- Job: cover the electronics of a spraying drone from above, and come off for service.
- Datum: crossing of the four arm axes; z up, nose toward -y.
- Lower shell: meets this part at z = 0. Its outline has sides at x = ±134, corner faces 155 mm out, rounded ribs to y = ±136 and a nose 104 mm wide to y = -140. A tongue 3 mm high stands 1.3 mm inside that outline.
- Four posts: outer faces at x = ±131.5, leaning in 1°; tapped M3 at y = ±35, z = 10.
- Arms: a 44 mm round grommet seat on each diagonal, half of it above z = 0.
- Contents: flight controller 72 x 46 mm at the centre, up to z = 45; modules at y = ±83, up to z = 38.
- Sun, pesticide, daily hosing; no structural load.
- 300 a year.

The cover must shed water, stand sun and meet the lower shell all round. I choose ASA for its weathering and mould it, because the seam needs a precise lip that a formed sheet would not give.

The wall is 2.5 mm with 1° of draft. Shallow domes of 350 mm radius rise to about 57 mm, which clears the flight controller. Where the domed bodies and nose run together, the creases have 1.25 mm radius outside and 3.75 mm inside, so the wall keeps its thickness.

At the seam the wall is stepped to a 1.1 mm lip, 3.2 mm high. It hangs over the tongue with 0.2 mm of play, so water runs off outside.

Half-round notches take the arm grommets. The four 3.4 mm screw holes lie across the mould's pull, so they are drilled afterwards and the tool needs no slides.

CAD program (CadQuery, mm):

```python
"""Canopy."""

import math
import cadquery as cq

ARMS = {"front left": 225, "front right": 315, "rear right": 45, "rear left": 135}
CLEAR = {3: 3.4, 4: 4.5, 5: 5.5}
WALL, DRAFT = 2.5, 1
LAP_H, LAP_LIP, LAP_PLAY = 3, 1.1, 0.2  # the canopy's lip hangs over a tongue of the lower shell
BODY_X, CORNER_R = 134, 155  # side and corner faces
PILLAR_FROM, PILLAR_TO, PILLAR_Y, PILLAR_R = 70, 88, 136, 6  # a rounded rib stands on either side of the nose, and of the tail
CORNER_SUM = round(CORNER_R * math.sqrt(2))
LOBE_PLAN = [(58, -116), (PILLAR_FROM, -PILLAR_Y, PILLAR_R), (PILLAR_TO, -PILLAR_Y, PILLAR_R), (PILLAR_TO + 1, PILLAR_TO + 1 - CORNER_SUM, 2), (BODY_X, BODY_X - CORNER_SUM)]
SPINE_PLAN = [(53, -128), (72, -108)]
PLAN_R, EDGE_R = 8, 5
CREASE_R = WALL / 2  # the creases are rounded, so that no wall is notched
DOME_R, LOBE_CROWN, LOBE_SHIFT, SPINE_CROWN = 350, 57, 40, 55.5
NOSE_X = 52
NOSE_Y = 140
NOSE_BACK = 112
NOSE_R = 4
BROW_SHOULDER, BROW_R, BROW_EDGE_R = 5.5, 4, 2.5  # a fuller edge would thin the lip under the shoulder
BROW = [(NOSE_X + 4, -5), (NOSE_X + 4, BROW_SHOULDER), (39, BROW_SHOULDER), (24, 14)]
GROMMET_SEAT = 44
CANOPY_SCREW_Z = 10
POST_Y = 35
POSTS = [(i, j * POST_Y) for i in (1, -1) for j in (1, -1)]


def mirrored(half):
    """A whole outline from its right half, given as (x, y) or (x, y, corner radius)."""
    return [*half, *((-p[0], *p[1:]) for p in reversed(half) if p[0])]


def both_flanks(half):
    """An outline from its half on one side of the x axis."""
    return [*half, *((p[0], -p[1], *p[2:]) for p in reversed(half))]


def outline(points, r, plane="XY"):
    """A closed wire through points; a third number is that corner's radius."""
    corners = []
    for before, p, after in zip([points[-1], *points], points, [*points[1:], points[0]]):
        tip, radius = cq.Vector(*p[:2]), p[2] if len(p) > 2 else r
        a, b = (cq.Vector(*before[:2]) - tip).normalized(), (cq.Vector(*after[:2]) - tip).normalized()
        half = a.getAngle(b) / 2
        run = radius / math.tan(half)
        corners.append((tip + a * run, tip + (a + b).normalized() * (radius * (1 / math.sin(half) - 1)), tip + b * run))
    first = corners[0]
    path = cq.Workplane(plane).moveTo(first[0].x, first[0].y).threePointArc(first[1], first[2])
    for start, middle, end in corners[1:]:
        path = path.lineTo(start.x, start.y).threePointArc(middle, end)
    return path.close()


def shell_plans(inset):
    """Right lobe, left lobe, spine and nose at the seam."""
    lobe = both_flanks(LOBE_PLAN)
    nose = mirrored([(NOSE_X, -NOSE_Y), (NOSE_X, -NOSE_BACK)])
    plans = [
        outline(lobe, PLAN_R),
        outline([(-x, *rest) for x, *rest in reversed(lobe)], PLAN_R),
        outline(mirrored(both_flanks(SPINE_PLAN)), PLAN_R),
        outline(nose, NOSE_R + 1),
    ]
    return [p.offset2D(-inset) if inset else p for p in plans]


def new_edges(body, *sources):
    """The edges of a body that none of its sources had."""
    old = cq.Compound.makeCompound([e for s in sources for e in s.edges().vals()])
    return body.edges().filter(lambda e: cq.Vertex.makeVertex(*e.positionAt(0.5).toTuple()).distance(old) > 0.01)


def merged(blocks, r):
    """The blocks as one body, rounded where they run into each other."""
    whole = blocks[0]
    for block in blocks[1:]:
        whole = new_edges(whole.union(block), whole, block).fillet(r)
    return whole


def canopy_body(inset):
    *hoods, nose = shell_plans(inset)
    blocks = []
    for plan, shift, crown in zip(hoods, (LOBE_SHIFT, -LOBE_SHIFT, 0), (LOBE_CROWN, LOBE_CROWN, SPINE_CROWN)):
        dome = (
            cq.Workplane("XY")
            .sphere(DOME_R - inset)
            .rotate((0, 0, 0), (0, 1, 0), 90)
            .translate((shift, 0, crown - DOME_R))
        )
        hood = plan.extrude(crown + 2, taper=DRAFT).intersect(dome)
        blocks.append(hood.faces("%SPHERE").edges().fillet(EDGE_R - inset))

    nose = nose.extrude(20, taper=DRAFT)
    brow = outline(mirrored(BROW), BROW_R, "XZ")
    if inset:
        brow = brow.offset2D(-inset)
    brow = brow.extrude(NOSE_Y + 5)
    blocks.append(new_edges(nose.intersect(brow), nose, brow).fillet(CREASE_R if inset else BROW_EDGE_R))
    return merged(blocks[::-1], CREASE_R + inset)


def side_screws(z):
    """Seats of the screws that hold a shell on the side posts."""
    draft = math.radians(DRAFT)
    x = BODY_X - z * math.tan(draft)
    return [
        cq.Plane(origin=(side * x, y, z), xDir=(0, 1, 0), normal=(side * math.cos(draft), 0, math.sin(draft)))
        for side, y in POSTS
    ]


drilled = True

canopy = canopy_body(0).cut(canopy_body(WALL))

lap = [plan.extrude(LAP_H + LAP_PLAY) for plan in shell_plans(LAP_LIP)]
canopy = canopy.cut(merged(lap[::-1], CREASE_R + LAP_LIP))

arm_way = cq.Workplane("YZ", origin=(CORNER_R - 8, 0, 0)).circle(GROMMET_SEAT / 2).extrude(14)
for angle in ARMS.values():
    canopy = canopy.cut(arm_way.rotate((0, 0, 0), (0, 0, 1), angle))

# Holes that are drilled after moulding
if drilled:
    for seat in side_screws(CANOPY_SCREW_Z):
        canopy = canopy.cut(cq.Workplane(seat).workplane(offset=1).circle(CLEAR[3] / 2).extrude(-(WALL + 2)))

result = canopy
```
